When a robot's wrist brake catches, a toothed steel disc must slip on the motor shaft before the gear is harmed. This piece gives the friction, one on each side of the disc.

- A spring presses disc and linings between two ground steel faces with 21 N. It is squeezed by 2.5 mm to give that force.
- The clutch must slip at 0.19 N m, within a tenth after setting with shims.
- It runs round a hub of 23.8 mm, and the steel faces end at 28 mm.
- It is glued to the disc. With the spring at its 21 N, 0.55 mm of height is free on each side, for lining and glue together.
- Dry, with no grease; slips are rare and short.
- 3,000 a year.

Steady friction matters more than high friction, because the torque is set once and then has to stay. I use a woven aramid friction sheet bonded with phenolic, with a certified 0.35 dry on ground steel. It is cut by laser, so no tool is needed for so plain a ring.

The ring fills the room that it has: 28 mm outside, like the steel faces, and 24.2 mm inside, 0.2 mm clear of the hub all round. Its mean radius is 13.05 mm, so two faces slip at 21 × 2 × 0.35 × 0.01305 = 0.19 N m. The pressure is only 21 / 156 = 0.13 MPa.

It is 0.5 mm thick, which leaves 0.05 mm for the glue. Wear relaxes the spring: 0.1 mm out of its 2.5 mm squeeze costs 4% of the torque. So a thicker lining would gain nothing, as the torque would leave its tolerance long before the sheet wore through.

The model, in CadQuery:

```python
"""Small brake lining."""

import cadquery as cq

LINING = 0.5
brake, brake_spigot = 28, 23.8

result = cq.Workplane("XY").circle(brake / 2).circle((brake_spigot + 0.4) / 2).extrude(LINING)
```
